A side rod ends in an M6 rod end, screwed to the outside of an aluminium lever. Its ball is 9 mm wide with a 6 mm bore and flat faces 9 mm across. Its shank is 10 mm in diameter and starts 7.7 mm from the ball's centre, while the lever's end is rounded to 9 mm about the same axis. So the shank would rub if the ball sat straight on the lever.

Design the piece that goes between them. From the lever's outer face: the lever is 6 mm thick, with a 9 H7 seat through it, chamfered 0.5 mm at both mouths, and a steel distance piece bears on its far face. An M6 screw runs through the ball, the new piece and the lever into a thread in the distance piece. On the second lever the same piece sits under an M6 screw head, 10 mm across.

The rod pulls or pushes up to 750 N across the screw. Count on 24 a year.

Without a spacer the ball's centre is 4.5 mm off the lever and the shank's radius is 5 mm, so they overlap by 0.5 mm. A 3 mm collar turns that into 2.5 mm of clearance and still keeps the overhang short.

The collar is 12 mm across. It covers the ball's 9 mm flat and the 10 mm screw head, and has a 1.5 mm ledge round the 9 mm seat, of which 1 mm bears on the lever outside the seat's chamfer. The spigot is 0.04 mm oversize and pressed in, so the spacer can't get lost when the rod comes off. It is 5.5 mm long in a 6 mm lever: the distance piece then bears on the lever and not on the spigot. The seat's 0.5 mm chamfer and the spigot's own 0.4 mm one leave 4.6 mm in contact. Under 750 N the spigot presses on its seat with 750 / (9 × 4.6) = 18 MPa.

A 6.1 mm hole keeps the screw close to centre. It is turned from 303 stainless bar, which needs no coating.

The part in CadQuery (millimetres):

```python
"""Ball spacer."""

import cadquery as cq

PRESS = 0.04
BALL_SPACER = 3
BALL_SPACER_D = 12
BALL_SPACER_SEAT = 9
BALL_SPACER_BORE = 6.1
LEVER_T = 6
SPIGOT_L = LEVER_T - 0.5  # of the spacers that are pressed into the levers

d = BALL_SPACER_D
length = BALL_SPACER
spigot = BALL_SPACER_SEAT

spacer = (
    cq.Workplane("XY")
    .circle(d / 2)
    .extrude(length)
    .union(cq.Workplane("XY").circle((spigot + PRESS) / 2).extrude(-SPIGOT_L))
    .faces("<Z or >Z")
    .edges()
    .chamfer(0.4)
    .faces(">Z")
    .workplane()
    .hole(BALL_SPACER_BORE)
)

result = spacer
```
